The folding first step of an indoor stool hangs on two arms, and the right one, needed 20,000 times a year, turns half a turn on a 10 mm sleeve and carries up to 920 N there. From that axis, with the step open, the tread's underside is 39 mm up, with 16 mm deep pilots for 4 x 50 mm screws 35 and 91 mm ahead; a step leg leaning 9° rearward has its rear edge 111.5 mm ahead at 6 mm up, with a 38 x 8 mm mortise, 25 mm deep and square to the edge; and a cross rail's two flat tenons, 18 x 8 x 15 mm, enter the inner face 63 mm ahead, 8.5 and 27.5 mm up. A fixed rail, 20 mm thick with edges rounded to 2 mm, stands between legs that lean 12° rearward and leans with them; measured along and square to these legs, its top is 26 mm below the axis and its middle 8.5 mm ahead. It must be cleared both open and, 181° on, stowed.

Turned over, the arm's upper edge would be 39 mm below the axis, where the fixed rail starts at 26 mm. So the end slopes down at 40° from the tread to a 20 mm radius about the axis, and passes the rail by 2.7 mm when stowed. Open, the underside clears it by 2 mm.

That makes the arm 59 mm high. It is laminated bamboo, 20 mm thick, sawn and routed on both faces. On the sleeve, 920 N gives 4.6 MPa, and almost 15 mm of wood surrounds the 10.5 mm hole against splitting.

A tenon 37.8 x 7.8 mm and 24 mm long enters the leg, square to a shoulder slanted 9°. The cross rail's mortises are 16 mm deep and leave 4 mm outside. Counterbores 10 mm wide sink the screw heads 34 mm below the tread, so that 16 mm of each screw bites.

The part in CadQuery (millimetres):

```python
"""Step arm right."""

from math import cos, radians, sin, tan
import cadquery as cq

DEPTH = 390
STOCK_T = 20  # thickness of legs, rails and arms
LEG_W = 45
LEAN, SPLAY = 12, 4.5  # the legs lean toward each other, the side frames inward
RAIL_R = 2
TREAD_T = 20
LOWER_W = 164
LOWER_Z = 246
CROSS_H = 40
STEP_LEAN = 9
STEP_FOOT_X = -297  # middle of the foot
ARM_H = 59
ARM_SLOPE = 40  # from the arm's round end up to the tread; stowed, it clears the fixed rail between the stool's legs
STEP_RAIL_X = -195
TENON_T, GLUE_GAP, MORTISE_EXTRA = 8, 0.2, 1
LONG_TENON = 24
SHORT_TENON = 15
ARM_TENON_W = 38
ARM_TENON_AT = 26
TWIN_AT = 19
TWIN_W, TWIN_PITCH = 18, 19  # twin tenons lie flat, so that their cheeks meet the long grain of the arm
PIVOT_Z = 187
PIVOT_HOLE = 10.5
SCREW_L = 50
SCREW_HEAD_D = 8
SCREW_BITE = 16
CLEARANCE_D = 4.5
COUNTERBORE_D = 10
ARM_SCREW_PITCH = 56
LOWER_UNDER = LOWER_Z - TREAD_T
FOOT_X = DEPTH / 2 - LEG_W / 2 / cos(radians(LEAN))
PIVOT_X = -FOOT_X + PIVOT_Z / cos(radians(SPLAY)) * tan(radians(LEAN))  # on the leg's centre line
ARM_TOP = LOWER_UNDER - PIVOT_Z
ARM_END_R = ARM_H - ARM_TOP  # about the pivot
ARM_SCREW_X = [STEP_RAIL_X + x * ARM_SCREW_PITCH / 2 for x in (-1, 1)]


def arm_shoulder():
    """The inner edge of the step's leg, where the arm's tenon enters it, seen from the pivot."""
    lean = radians(STEP_LEAN)
    height = LOWER_UNDER - ARM_H + ARM_TENON_AT
    x = STEP_FOOT_X - PIVOT_X + height * tan(lean) + LEG_W / 2 / cos(lean)
    return cq.Plane(origin=(x, height - PIVOT_Z, 0), xDir=(sin(lean), cos(lean), 0), normal=(-cos(lean), sin(lean), 0))


def screw_hole(x, depth):
    """Clearance hole, countersink and counterbore for a screw that points up into the tread."""
    head = SCREW_BITE - SCREW_L
    return (
        cq.Workplane("XY", origin=(x, ARM_TOP, 0))
        .polyline([
            (0, -depth),
            (COUNTERBORE_D / 2, -depth),
            (COUNTERBORE_D / 2, head - (COUNTERBORE_D - SCREW_HEAD_D) / 2),
            (CLEARANCE_D / 2, head + (SCREW_HEAD_D - CLEARANCE_D) / 2),
            (CLEARANCE_D / 2, 1),
            (0, 1),
        ])
        .close()
        .revolve(360, (0, 0, 0), (0, 1, 0))
    )


def arm_end():
    """The arm's outline, from its upper edge down the slope and round the pivot to its lower edge."""
    top, r, slope = ARM_TOP, ARM_END_R, radians(ARM_SLOPE)
    return ((r - top * cos(slope)) / sin(slope), top), (r * sin(slope), r * cos(slope)), (0, -r)


shoulder = arm_shoulder()
knee, tangent, heel = arm_end()

# Bar with rounded long edges
bar = (
    cq.Workplane("XY")
    .moveTo(*heel)
    .lineTo(-LOWER_W, -ARM_END_R)
    .lineTo(-LOWER_W, ARM_TOP)
    .lineTo(*knee)
    .lineTo(*tangent)
    .threePointArc((ARM_END_R, 0), heel)
    .close()
    .extrude(STOCK_T / 2, both=True)
    .edges("not(|Z or <X)")
    .fillet(RAIL_R)
)

# Shoulder and tenon
bar = bar.cut(cq.Workplane(shoulder).rect(4 * ARM_H, 2 * STOCK_T).extrude(LOWER_W))
bar = bar.union(
    cq.Workplane(shoulder).slot2D(ARM_TENON_W - GLUE_GAP, TENON_T - GLUE_GAP).extrude(LONG_TENON)
)

# Twin mortise for the cross rail
bar = bar.cut(
    cq.Workplane("XY", origin=(STEP_RAIL_X - PIVOT_X, ARM_TOP - CROSS_H + TWIN_AT, -STOCK_T / 2))
    .rarray(1, TWIN_PITCH, 1, 2)
    .slot2D(TWIN_W, TENON_T)
    .extrude(SHORT_TENON + MORTISE_EXTRA)
)

# Pivot hole
bar = bar.cut(cq.Workplane("XY").circle(PIVOT_HOLE / 2).extrude(STOCK_T, both=True))

# Screws into the tread
for x in ARM_SCREW_X:
    bar = bar.cut(screw_hole(x - PIVOT_X, ARM_H))

result = bar
```
